A drone's electronics bay is closed by a light plastic cover that stands on a flat floor plate. This part keeps rain and melt water out along that joint.

- The joint follows the floor's edge. Corners from the body's centre, x forward: (142, ±24), (112, ±38), (28, ±122), (-28, ±122), (-106, ±44), (-120, ±44) mm, all with radius 8 mm.
- The cover's skirt is 1.6 mm thick and flush with that edge. Screwed down, it stops 2.1 mm above the floor.
- The skirt is notched right down to its lower edge: 31 mm wide at each of the four arms, 41 mm at the nose and 69 mm at the tail. In the nose notch stands the camera bracket, 34 mm wide, whose front also stops 2.1 mm above the floor. Foam seals on the parts behind fill the rest of the notches; their lower edges are 3 mm above the floor.
- The cover has only a few screws, far from the edge in places, so the closing force must stay low.
- Parts inside the bay come to within 3.2 mm of the edge at the tail, 3.5 mm at the nose and the sides, and 4 mm at the arms.
- -20 to 40 °C, outdoors. It must stay put when the cover is off.
- 40 a year.

Few screws and a thin printed skirt mean that the seal has to yield easily, so it is closed-cell foam and not solid rubber. It is 3 mm thick. The skirt stops at 2.1 mm and squeezes it by 0.9 mm, or 30%, which also takes up some unevenness in the skirt's edge. The camera bracket squeezes it as much.

Foam seals in the notches that end at 3 mm only touch the ring, with no squeeze, and water can creep in between. Their designer is therefore asked to make them 1 mm longer at the bottom, so that they end 2 mm above the floor. Seal and ring then press on each other by 1 mm, about as much as under the skirt, and the ring can stay flat. The seals are glued to the ring when the parts that carry them are set down on the floor plate.

The strip is 3 mm wide all round. That fits the tightest place, 3.2 mm at the tail, and leaves 1.4 mm inside the 1.6 mm skirt, so a skirt that sits slightly off still lands on foam. The outer edge follows the floor's outline, corners included.

It is cut from sheet as one closed ring. There is no joint to leak, and it can be laid to the plate's edge by eye and stuck down.

The part in build123d (millimetres):

```python
"""Gasket."""

from build123d import *

NOSE_X, TAIL_X, WING_Y, BODY_R = 142, -120, 122, 8
BODY_HALF = [(NOSE_X, 24), (112, 38), (28, WING_Y), (-28, WING_Y), (-106, 44), (TAIL_X, 44)]
GASKET_W = 3
GASKET_T = 3
CUT = Mode.SUBTRACT


def mirrored(half):
    """A whole outline from its left half."""
    return half + [(x, -y) for x, y in reversed(half)]


def body_outline(inset=0, z=0):
    with BuildSketch(Plane.XY.offset(z)) as outline:
        Polygon(*mirrored(BODY_HALF), align=None)
        fillet(outline.vertices(), BODY_R)
        if inset:
            offset(amount=-inset)
    return outline.sketch


with BuildPart() as gasket:
    extrude(body_outline(), GASKET_T)
    extrude(body_outline(GASKET_W), GASKET_T, mode=CUT)

result = gasket.part
```
